Back a group of eight outlets: hold its five bus strips apart, take a 60 N plug push, and shut the cable-tie slots against live metal. Origin: group centre, strips' underside; +z to the outlets. Everything repeats turned 180°.

- Strips: 1.2 thick, 4.4 wide. Earth runs through (-107, 0), (-77, 0), (-72, -8), (-53, -8), (-43, 8), (-29, 8), (-19, -8), (-5, -8); live ones 7 either side, from x = -99 to -9, with 9.4 wide pads, widened outward, at x = -99 to -79. Earth has pads too: 10 wide at x = -107 to -103, and 9.4 square at (0, 0).
- Contact tails, 4.4 x 4, project 2.2 behind: (-61, -15), (-61, -1), (-57, -8), (-39, 8), (-35, 1), (-35, 15), (-13, -15), (-13, -1), (-9, -8); turned 90°: (-97, ±8.4), (-105, -1.4).
- M4 lugs behind, 13.8 x 8.6, reaching 9.5 from the hole's middle: toward -x at (-83, ±9.5), a single one toward +y at (0, 0).
- Outlet backs z = 3, face 24.6. Screws, 2.9: (-59.2, 20), (-36.8, -20), (-11.2, 20), (-118.5, -13).
- Tie slots, 14 x 3: (-59.2, 15), (-36.8, -15), (-11.2, 15); turned: (-118.7, 0).

Room 245 x 49, only 45 wide at the ends. 12,000 a year.

One moulding does all three jobs. I choose flame-retardant PBT with 30 % glass: it insulates, and stays stiff beside warm copper.

A 2.5 mm plate, 244 x 44 mm and 46 mm over its screw bosses, lies behind the strips and takes the plug's push. Ribs 3 mm high stand between them and reach the outlets' backs, 1.8 mm above the copper. The strips are 2.6 mm apart; with 0.2 mm play on each side, the ribs are 2.2 mm thick.

Ports of 6.4 x 4.6 mm clear the spread tails, and larger ones let the lugs lie directly on the copper.

Eight blades, 14 x 3 mm at the foot, rise 24.6 mm into the tie slots and close them. Each top is hollowed to a 7.5 mm radius, 3 mm deep, so a tie pushed in at one end turns up again at the other. Draft of 0.5° lets the blades leave the tool and eases them into the slots.

Eight screws in 3.2 mm holes pull the cap onto the outlets.

The model, in FreeCAD:

```python
"""Rear cap. Backs a group's strips, parts them with ribs that stand over them, and shuts the tie slots of its eight outlets"""

import math
import FreeCAD as App
import Part
from FreeCAD import Vector


def place(x, y, turn=0):
    return App.Placement(Vector(x, y, 0), App.Rotation(Vector(0, 0, 1), turn))


FACE_Z = 110
FLANGE = 1.8
DRAFT = 0.5
PLAY = 0.2
TOP_Z = FACE_Z + FLANGE
C13_PITCH, C13_SHIFT, C13_ROW = 48, 11.2, 8
C13_PINS = [(-2, -7), (2, 0), (-2, 7)]
C19_X = 101
BODY_H = 21.6
TIE = (14, 3)
C13_TIE = 15
C19_TIE = 17.7
TIE_H = 3
TIE_R = 7.5
POST_W = 6
C13_POST = 20
C19_POST = (17.5, 13)
HALVES = [place(0, 0), place(0, 0, 180)]  # a group's second bank is its first, turned round
BANK_C13 = [place(-C13_PITCH - C13_SHIFT, -C13_ROW), place(-C13_PITCH + C13_SHIFT, C13_ROW, 180), place(-C13_SHIFT, -C13_ROW)]
BANK_C19 = place(-C19_X, 0, 180)
C13S, C19S = [h * at for h in HALVES for at in BANK_C13], [h * BANK_C19 for h in HALVES]
C13_TIES = [at * place(0, C13_ROW + C13_TIE) for at in C13S]
C13_POSTS = [at * place(0, C13_ROW + C13_POST) for at in C13S]
C13_LEAF, C19_LEAF = (4.8, 0.95), (7.2, 0.9)  # width and throat of the contacts' leaves
TAIL_W = 4.4
C13_SEATS = [place(*pin) for pin in C13_PINS]
C19_SEATS = [place(-4, 7, 90), place(4, 0, 90), place(-4, -7, -90)]  # the contacts; the live ones sit 0.5 outside the plug's blades
BUS_T, BUS_W, BUS_PITCH, BUS_RUN, BUS_GAP = 1.2, 4.4, 7, 5, 1.8
LIVE_X, LIVE_PAD, EARTH_X, PAD_W = (-99.2, -9.2), (-79, -78), (103, 107.2), (9.4, 10)
LIVE_FEED = (-83, BUS_PITCH + (PAD_W[0] - BUS_W) / 2)
ZIGZAG = [(-1.5 * C13_PITCH - BUS_RUN, 0), (-1.5 * C13_PITCH, -C13_ROW), (-C13_PITCH - BUS_RUN, -C13_ROW),
          (-C13_PITCH + BUS_RUN, C13_ROW), (-C13_PITCH / 2 - BUS_RUN, C13_ROW), (-C13_PITCH / 2 + BUS_RUN, -C13_ROW)]
CAP_SIZE, CAP_T, CAP_RIB, CAP_WALL, SCREW_HOLE = (244, 44), 2.5, BUS_T + BUS_GAP, 2.6, 3.2
TAIL_PORT, FEED_PORT = (6.4, 4.6), (14.6, 9.2)
BUS_Z = TOP_Z - BODY_H - CAP_RIB
CAP_SCREWS = C13_POSTS + [at * place(*C19_POST) for at in C19S]
CAP_TIES = C13_TIES + [at * place(C19_TIE, 0, 90) for at in C19S]
NEAR, FAR = -1, 1


def beside(path, d):
    """The path moved d to its left, with mitred corners."""
    points = [Vector(*at) for at in path]
    lefts = [Vector(a.y - b.y, b.x - a.x).normalize() for a, b in zip(points, points[1:])]
    lefts = [lefts[0], *lefts, lefts[-1]]
    return [tuple(at + (m + n) * (d / (1 + m.dot(n))))[:2] for at, m, n in zip(points, lefts, lefts[1:])]


def live_outline(way):
    path, pad = [(LIVE_X[0], 0), *ZIGZAG, (LIVE_X[1], -C13_ROW)], way * (LIVE_FEED[1] + PAD_W[0] / 2)
    inner, outer = (beside(path, way * (BUS_PITCH + s * BUS_W / 2)) for s in (-1, 1))
    end = LIVE_PAD[way == FAR]
    shoulder = [(end, outer[0][1]), outer[1]] if way == FAR else []  # the near pad runs into the first slant
    return [(LIVE_X[0], pad), (end, pad), *shoulder, *outer[2:], *inner[::-1]][::-way]


def earth_outline():
    (neck, end), (middle, pad), slope = EARTH_X, (w / 2 for w in PAD_W), BUS_RUN / C13_ROW
    half, slant = [(-neck, 0), *ZIGZAG, (-BUS_RUN, -C13_ROW)], math.hypot(1, slope) * BUS_W / 2
    edge = beside(half + [(-x, -y) for x, y in half[::-1]], -BUS_W / 2) + [(neck, -pad), (end, -pad), (end, pad), (neck, pad)]
    edge[len(half):len(half)] = [(slant - slope * middle, -middle), (middle, -middle), (middle, (middle - slant) / slope)]
    return edge + [(-x, -y) for x, y in edge]


C13_BANK = [[at * seat for seat in C13_SEATS[::way]] for at, way in zip(BANK_C13, (1, -1, 1))]
C19_BANK = [[BANK_C19 * seat for seat in C19_SEATS]]
TAILS = [[seats[i] * place((leaf[0] - TAIL_W) / 2, 0) for bank, leaf in ((C13_BANK, C13_LEAF), (C19_BANK, C19_LEAF)) for seats in bank] for i in range(3)]
STRIPS = {"near": (live_outline(NEAR), (LIVE_FEED[0], -LIVE_FEED[1]), TAILS[0]), "far": (live_outline(FAR), LIVE_FEED, TAILS[2]),
          "earth": (earth_outline(), (0, 0), [h * at for h in HALVES for at in TAILS[1]])}  # outline, terminal, slots
LAID = [(HALVES[0], "earth"), *[(h, kind) for h in HALVES for kind in ("near", "far")]]
FEEDS = [h * place(*STRIPS[kind][1], 90 if kind == "earth" else 180) for h, kind in LAID]  # x: the way of the lug


def rounded(size, r, height):
    box = Part.makeBox(size[0], size[1], abs(height), Vector(-size[0] / 2, -size[1] / 2, min(height, 0)))
    return box.makeFillet(r, [e for e in box.Edges if abs(e.tangentAt(e.FirstParameter).z) > 0.9])


def placed(body, places):
    """Copies of the body, one at each place."""
    copies = []
    for at in places:
        copy = body.copy()
        copy.Placement = at * copy.Placement
        copies.append(copy)
    return copies


def strips(grow):
    """All the strips of a group, grown to each side and as high as the ribs."""
    bodies = []
    for kind, (outline, _, _) in STRIPS.items():
        face = Part.Face(Part.makePolygon([Vector(*at) for at in outline + outline[:1]]))
        body = face.makeOffset2D(grow).extrude(Vector(0, 0, CAP_RIB))
        bodies += placed(body, [h for h, laid in LAID if laid == kind])
    return bodies


def tie_floor():
    height = TOP_Z - BUS_Z
    inset = height * math.tan(math.radians(DRAFT))
    sections = []
    for x, y, z in ((TIE[0] / 2, TIE[1] / 2, 0), (TIE[0] / 2 - inset, TIE[1] / 2 - inset, height)):
        sections.append(Part.makePolygon([Vector(-x, -y, z), Vector(x, -y, z), Vector(x, y, z), Vector(-x, y, z), Vector(-x, -y, z)]))
    hollow = Part.makeCylinder(TIE_R, 2 * TIE[1], Vector(0, -TIE[1], height - TIE_H + TIE_R), Vector(0, 1, 0))
    return Part.makeLoft(sections, True, True).cut(hollow)


tail_ports = [h * at for h, kind in LAID for at in STRIPS[kind][2]]
feed_ports = [at * place((FEED_PORT[0] - FEED_PORT[1]) / 2, 0) for at in FEEDS]
plate = (
    rounded(CAP_SIZE, 2, -CAP_T)
    .fuse(placed(rounded((POST_W, POST_W), 1, -CAP_T), CAP_SCREWS))
    .removeSplitter()
    .cut(placed(rounded(TAIL_PORT, 0.5, -CAP_T), tail_ports))
    .cut(placed(rounded(FEED_PORT, 2, -CAP_T), feed_ports))
)

# a blade's foot runs into the ribs and the boss beside it
feet = Part.makeBox(TIE[0] + CAP_WALL, TIE[1], CAP_RIB, Vector(-(TIE[0] + CAP_WALL) / 2, -TIE[1] / 2, 0))
necks = Part.makeBox(POST_W, C13_POST - C13_TIE, CAP_RIB, Vector(-POST_W / 2, 0, 0))
walls = strips(CAP_WALL)
ribs = (
    walls[0].fuse(walls[1:])
    .removeSplitter()
    .fuse(placed(rounded((POST_W, POST_W), 1, CAP_RIB), CAP_SCREWS))
    .fuse(placed(feet, C13_TIES))
    .fuse(placed(necks, C13_TIES))
    .removeSplitter()
    .cut(strips(PLAY))
)

screw_hole = Part.makeCylinder(SCREW_HOLE / 2, 2 * CAP_RIB, Vector(0, 0, -CAP_RIB))
result = (
    plate.fuse(ribs)
    .removeSplitter()
    .cut(placed(screw_hole, CAP_SCREWS))
    .fuse(placed(tie_floor(), CAP_TIES))
    .removeSplitter()
)
Part.show(result)
```
